Needed: the outermost control surface of a survey aircraft's left wing, 30 a year. Spanwise distances start at the wing's panel joint; the hinge is swept back 26°.

- Inboard, the next surface ends 1.7 mm short of the joint. Outboard, the wing tip's wall stands at 295 mm.
- Three wing lugs, 5 mm wide with 5.4 mm round eyes, stand square to the hinge at 23, 146 and 256 mm. Their places scatter by up to about a millimetre.
- A 2 mm steel wire, pushed in from the tip, is the hinge pin.
- A control horn with a 7 mm round foot hangs below at 101 mm, 6.5 mm behind the hinge. Its M2.5 screw comes from above.
- At the hinge the wing is 12 mm thick inboard and 8 mm outboard. The trailing edge is 46 to 33 mm behind.

It swings 22° each way against 45 N mm, and must not rattle or bind.

Binding is the main risk: three lugs on a long, thin surface never sit exactly where they should. Only the middle lug, the nearest to the horn, therefore locates the elevon, with 0.3 mm on each side. The other two pockets have 1.6 mm. The cheeks are square to the hinge, apart from a flare that lets the lug in, so this play is the same at every angle, and the pockets leave room for 25° of swing.

The surface is a hollow PA12 shell, sintered with a 0.9 mm skin. It is solid for 22 mm round each lug. The wire bears there, in eyes reamed in line to 2.05 mm; with 45 N mm to carry, nylon needs no bushes. A funnel, 6 mm wide at its mouth, catches the wire's end at each lug.

The nose is round about the hinge, to keep the gap closed. Both ends keep at least 3 mm of room, because a swept hinge moves them sideways. A solid column takes the horn's foot and screw.

The model, in build123d:

```python
"""Left outer elevon, where it sits in the aircraft: x runs forward, y to the left from the aircraft's middle, z up. The brief's panel joint is at y = 689."""

import functools
import math
from collections import namedtuple
from build123d import *

X, Y, Z = Vector(1, 0, 0), Vector(0, 1, 0), Vector(0, 0, 1)
SLIDE = 0.3  # on the diameter of a printed or laser-cut bore: running play, or room for glue
LEAD_IN = 0.5
POWDER_HOLE = 4.2
Station = namedtuple("Station", "nose tail up thickness camber")
ROOT_Y, CRANK_Y, SPLIT_Y, TIP_Y = 48, 321, 689, 985  # the wing has a bonded joint at SPLIT_Y
ROOT = Station(Vector(777, ROOT_Y, 69), Vector(310, ROOT_Y, 68), Z, 0.13, 0.025)
CRANK = Station(Vector(580, CRANK_Y, 80), Vector(304, CRANK_Y, 76), Z, 0.125, 0.025)
TIP = Station(Vector(149, TIP_Y, 51), Vector(3, TIP_Y, 60), Z, 0.11, 0.015)  # 3.7 degrees of washout
REFLEX = 0.9  # the mean line crosses the chord here and rises to the trailing edge
EDGE = 1.0  # thickness of trailing edges
SKIN = 0.9
END_RIB = 1.6
ELEVON_CHORD = 0.775  # hinge axis, as a part of the chord
FLAP_ROOT_X, FLAP_CRANK_X = 403, 370  # hinge axis at root and crank
OUTER_ELEVON = (SPLIT_Y - 1.3, 984)
ELEVON_END = 3
ELEVON_GAP = 0.8
ELEVON_LUGS = (398, 545, 668, 712, 835, 945)
ELEVON_PLAYS = (1.6, 0.3, 1.6, 1.6, 0.3, 1.6)
LUG_WIDTH = 5
ELEVON_EYE = 5.4
LUG_PLAY = 0.8
LUG_FLARE = 2
WIRE_D = 2
WIRE_PLAY = 0.3
EYE_BORE = 2.05  # the wire runs in the nylon of the lugs and of the elevons' knuckles; the eyes of each piece are reamed in line
KNUCKLE, FUNNEL_D, FUNNEL_LENGTH = (-9, 13), 6, 3.5  # the solid round each lug's pocket, along the hinge, and its funnel for the wire
TORQUE_D = 5
TORQUE_FROM = 51
TORQUE_LENGTH = 256
ELEVON_THROW = 22
BAY_REAR, BAY_FRONT, BAY_IN, BAY_OUT = -34, 20, -49, 13  # cover of a bay, from the servo's arm
SERVO_Z = 6.5
ARM = 16
HORN_D = 7
HORN_PIN = 17
ELEVON_LINK = 53
FLAP_LINK = 102
FLAP_HORN, INNER_HORN, OUTER_HORN = (255, 52, 5.5), (521, 6.5, 7.5), (793, 6.5, 7.5)


def rod(start, way, d, length):
    return Solid.make_cylinder(d / 2, length, Plane(start, z_dir=way))


def cone(start, way, d0, d1, length):
    return Solid.make_cone(d0 / 2, d1 / 2, length, Plane(start, z_dir=way))


def block(x0, x1, y0, y1, z0, z1, at=Plane.XY):
    return Solid.make_box(x1 - x0, y1 - y0, z1 - z0, Plane(at.from_local_coords((x0, y0, z0)), at.x_dir, at.z_dir))


def fair(points):
    return Edge.make_spline(points, parameters=list(range(len(points))))


def closed(*edges):
    """A wire of curves, with a straight line from the end of each to the start of the next."""
    ends = [(a @ 1, b @ 0) for a, b in zip(edges, (*edges[1:], edges[0]))]
    return Wire([e for edge, (p, q) in zip(edges, ends) for e in ((edge, Edge.make_line(p, q)) if (p - q).length > 1e-6 else (edge,))])


def foil_point(panel, t, s, side):
    """On a panel, t of the way from its first station to its second and s of the chord back: on top (1), beneath (-1) or on the mean line (0)."""
    half = 5 * (0.2969 * math.sqrt(s) - 0.126 * s - 0.3516 * s**2 + 0.2843 * s**3 - 0.1036 * s**4)  # NACA four-digit thickness
    mean = 8 * s * (1 - s) * (REFLEX - s)
    a, b = (e.nose + (e.tail - e.nose) * s + e.up * ((e.tail - e.nose).length * (e.camber * mean + side * e.thickness * half) + side * s * EDGE / 2) for e in panel)
    return a + (b - a) * t


def ruled_point(panel, out, level, s, side=0):
    """On a panel, at this level along its span, which runs the way out."""
    a, b = (foil_point(panel, t, s, side) for t in (0, 1))
    return a + (b - a) * ((level - a.dot(out)) / (b - a).dot(out))


def wing_panel(y):
    return (ROOT, CRANK) if y < CRANK_Y else (CRANK, TIP)


def chord_point(y, s, side=0):
    return ruled_point(wing_panel(y), Y, y, s, side)


def wing_point(x, y, side=0):
    nose, tail = chord_point(y, 0).X, chord_point(y, 1).X
    return chord_point(y, (nose - x) / (nose - tail), side)


def line_at(axis, y):
    return axis.position + axis.direction * ((y - axis.position.Y) / axis.direction.Y)


def line_through(a, b):
    return Axis(a, b - a)


def swept_mouth(axis, y, d, way):
    """The lead-in of a bore along a swept axis, where it enters the face at y going outboard (1) or inboard (-1)."""
    rims = ((-0.2, d / 2 + LEAD_IN + 0.2), (LEAD_IN + 0.2, d / 2 - 0.2))
    return Solid.make_loft([Wire([Edge.make_ellipse(r / axis.direction.Y, r, Plane(line_at(axis, y + way * deep), X, Y))]) for deep, r in rims], ruled=True)


ELEVON_AXIS = line_through(chord_point(CRANK_Y, ELEVON_CHORD), chord_point(TIP_Y, ELEVON_CHORD))
FLAP_AXIS = line_through(wing_point(FLAP_ROOT_X, ROOT_Y), wing_point(FLAP_CRANK_X, CRANK_Y))
Hinge = namedtuple("Hinge", "axis d eye gap end lugs plays")
ELEVON_HINGE = Hinge(ELEVON_AXIS, WIRE_D, ELEVON_EYE, ELEVON_GAP, ELEVON_END, ELEVON_LUGS, ELEVON_PLAYS)


def hinge_plane(axis, y):
    """On the axis at y: x forward, y along the hinge, z up."""
    forward = axis.direction.cross(Z).normalized()
    return Plane(line_at(axis, y), forward, forward.cross(axis.direction))


def bay_plane(near, along):
    """The outer face of a bay's cover, flush under the wing, with its y along the given way."""
    forward, middle = along.cross(Z).normalized(), (BAY_IN + BAY_OUT) / 2
    rear, front = (wing_point(p.X, p.Y, -1) for p in (near + forward * x + along * middle for x in (BAY_REAR, BAY_FRONT)))
    x_dir = (front - rear - along * (front - rear).dot(along)).normalized()
    origin = rear - x_dir * BAY_REAR
    return Plane(origin + along * (near - origin).dot(along), x_dir, x_dir.cross(along))


def at(plane, x=0.0, y=0.0, z=0.0, way=None):
    """The plane moved to its own x, y, z; with way, its z points along that direction of its own."""
    origin = plane.from_local_coords((x, y, z))
    return Plane(origin, plane.x_dir, plane.z_dir if way is None else plane.from_local_coords(way) - plane.origin)


Linkage = namedtuple("Linkage", "hinge head horn horn_pin bay arm_pin link")


def linkage(axis, y, behind, grip, length):
    """A servo's four-bar, square to the hinge: the seats of the horn and its screw, the bay, both pins, and the link from the horn forward."""
    hinge = hinge_plane(axis, y)
    spot = hinge.from_local_coords((-behind, 0, 0))
    top = wing_point(spot.X, spot.Y, 1).Z - spot.Z - 0.5
    horn_pin, ahead = hinge.from_local_coords((-behind, 0, top - grip - HORN_PIN)), length - behind
    for _ in range(5):
        bay = bay_plane(hinge.from_local_coords((ahead, 0, 0)), axis.direction)
        arm_pin = bay.from_local_coords((0, 0, SERVO_Z - ARM))
        ahead += length - (arm_pin - horn_pin).length
    way = (arm_pin - horn_pin).normalized()
    return Linkage(hinge, at(hinge, -behind, 0, top), at(hinge, -behind, 0, top - grip), horn_pin, bay, arm_pin, Plane(horn_pin, way, way.cross(axis.direction)))


LINKS = FLAP_DRIVE, INNER_DRIVE, OUTER_DRIVE = (
    linkage(FLAP_AXIS, *FLAP_HORN, FLAP_LINK), linkage(ELEVON_AXIS, *INNER_HORN, ELEVON_LINK), linkage(ELEVON_AXIS, *OUTER_HORN, ELEVON_LINK))
TORQUE_START = hinge_plane(FLAP_AXIS, TORQUE_FROM)
TORQUE_SEAT = -5.5  # heads of the flaps' cross screws, below the axis


def nose_radius(hinge, y):
    centre = line_at(hinge.axis, y)
    return (wing_point(centre.X, y, 1).Z - wing_point(centre.X, y, -1).Z) / 2


def nose_arc(hinge, centre, r, start):
    """An arc about the swept hinge as the plane of a rib cuts it, from start (radians from the top) round the front."""
    turns = [start + (math.pi - 2 * start) * k / 6 for k in range(7)]
    return [centre + X * (r * math.sin(t) / hinge.axis.direction.Y) + Z * (r * math.cos(t)) for t in turns]


def lug(hinge, y, width=LUG_WIDTH, play=0.0, swing=(0,)):
    """A hinge lug that stands back from the cove, square to the hinge; with play and swing, the room that it sweeps."""
    plane, r = hinge_plane(hinge.axis, y), (hinge.eye + play) / 2
    reach = nose_radius(hinge, y) + hinge.gap + SKIN / 2 + 3 * play
    with BuildPart() as eye:
        with BuildSketch(Plane(plane.origin, plane.x_dir, plane.y_dir)):
            Circle(r)
            for angle in swing:
                Rectangle(reach, 2 * r, rotation=angle, align=(Align.MIN, Align.CENTER))
        extrude(amount=width / 2, both=True)
    return eye.part


def lug_pocket(hinge, y, throw):
    """In a surface, for the lug at y. Its cheeks are square to the hinge, so their play stays the same through the swing; the inboard one flares to let the lug in."""
    half, reach = LUG_WIDTH / 2 + hinge.plays[hinge.lugs.index(y)], 2 * nose_radius(hinge, y) + hinge.eye
    flare = (reach - LUG_FLARE) * -hinge.axis.direction.X / hinge.axis.direction.Y
    with BuildPart() as pocket:
        add(lug(hinge, y, 2 * reach, LUG_PLAY, (-throw - 3, 0, throw + 3)))
        with BuildSketch(hinge_plane(hinge.axis, y)):
            Polygon((-reach, -half), (LUG_FLARE, -half), (reach, -half - flare), (reach, half), (-reach, half), align=None)
        extrude(amount=reach, both=True, mode=Mode.INTERSECT)
    return pocket.part


def along(axis, y0, y1, d):
    return rod(line_at(axis, y0), axis.direction, d, (y1 - y0) / axis.direction.Y)


def on_wire(y, out):
    """On the elevons' axis, so far outboard of the lug at y."""
    return line_at(ELEVON_AXIS, y) + ELEVON_AXIS.direction * out


def knuckle_eyes(y):
    """In an elevon, on both sides of the lug at y: a funnel leads the wire into the first, and a chamfer into the second."""
    inboard, cheek = -ELEVON_AXIS.direction, LUG_WIDTH / 2 + ELEVON_PLAYS[ELEVON_LUGS.index(y)]
    return [rod(on_wire(y, KNUCKLE[1]), inboard, EYE_BORE, KNUCKLE[1] - KNUCKLE[0] + 1), cone(on_wire(y, KNUCKLE[1] + 0.1), inboard, FUNNEL_D, WIRE_D, FUNNEL_LENGTH),
            cone(on_wire(y, 0.1 - cheek), inboard, EYE_BORE + 2 * LEAD_IN + 0.2, EYE_BORE - 0.2, LEAD_IN + 0.2)]


def wire_bore(y0, y1):
    """Where the hinge wire passes a wall without bearing in it."""
    return along(ELEVON_AXIS, y0, y1, WIRE_D + WIRE_PLAY)


def torque_bore():
    return rod(at(TORQUE_START, y=-20).origin, FLAP_AXIS.direction, TORQUE_D + SLIDE, TORQUE_LENGTH + 21)


def surface_section(hinge, y, inset=0.0):
    centre, r, tail = line_at(hinge.axis, y), nose_radius(hinge, y), chord_point(y, 1).X
    tail += (centre.X - tail) * inset / r * 0.9
    upper, lower = ([wing_point(tail + (centre.X - tail) * k / 3, y, side) - Z * side * inset for k in range(4)] for side in (1, -1))
    return closed(fair(upper), fair(nose_arc(hinge, (upper[-1] + lower[-1]) / 2, r - inset, 0)), fair(lower[::-1]))


@functools.cache
def control_surface(hinge, span, throw, drive=None, cross_screw=None):
    """A hollow flap or elevon with a round nose: pockets for the wing's lugs, a seat for the horn; a boss for the torque rod's screw, or knuckles for the wire."""
    y0, y1 = span[0] + hinge.end, span[1] - hinge.end
    lugs = [y for y in hinge.lugs if y0 < y < y1]
    with BuildPart() as room:
        add(Solid.make_loft([surface_section(hinge, y, SKIN) for y in (y0 + END_RIB, y1 - END_RIB)], ruled=True))
        add([block(-8 - hinge.d / 2, 20, *KNUCKLE, -20, 20, hinge_plane(hinge.axis, y)) for y in lugs], mode=Mode.SUBTRACT)
        if drive is not None:
            add(rod(at(LINKS[drive].horn, z=-20).origin, LINKS[drive].horn.z_dir, HORN_D + 3.5, 50), mode=Mode.SUBTRACT)
        if cross_screw:
            add(block(-TORQUE_D, TORQUE_D, cross_screw - 5, cross_screw + 5, -20, 20, TORQUE_START), mode=Mode.SUBTRACT)
    with BuildPart() as surface:
        add(Solid.make_loft([surface_section(hinge, y) for y in (y0, y1)], ruled=True))
        add(room.part, mode=Mode.SUBTRACT)
        add([lug_pocket(hinge, y, throw) for y in lugs], mode=Mode.SUBTRACT)
        add([rod(wing_point(line_at(hinge.axis, y).X - hinge.d - 5, y) - Y * 3, Y, POWDER_HOLE, 6) for y in (y0, y1)], mode=Mode.SUBTRACT)
        if cross_screw:
            add([torque_bore(), swept_mouth(hinge.axis, y0, TORQUE_D + SLIDE, 1)], mode=Mode.SUBTRACT)
        else:
            add([*(wire_bore(y - 2 * END_RIB, y + 2 * END_RIB) for y in (y0, y1)), swept_mouth(hinge.axis, y1, WIRE_D + WIRE_PLAY, -1)], mode=Mode.SUBTRACT)
            add([tool for y in lugs for tool in knuckle_eyes(y)], mode=Mode.SUBTRACT)
        if drive is not None:
            head, horn = LINKS[drive].head, LINKS[drive].horn
            add([rod(head.origin, head.z_dir, 5.2, 5), rod(horn.origin, -horn.z_dir, HORN_D + SLIDE, 10), rod(horn.origin, horn.z_dir, 2.5 + SLIDE, 12)], mode=Mode.SUBTRACT)
        if cross_screw:
            seat = at(TORQUE_START, 0, cross_screw, TORQUE_SEAT)
            add([rod(seat.origin, -seat.z_dir, 4.4, 12), rod(seat.origin, seat.z_dir, 2 + SLIDE, 11.5)], mode=Mode.SUBTRACT)
    return surface.part


result = control_surface(ELEVON_HINGE, OUTER_ELEVON, ELEVON_THROW, drive=2)
```
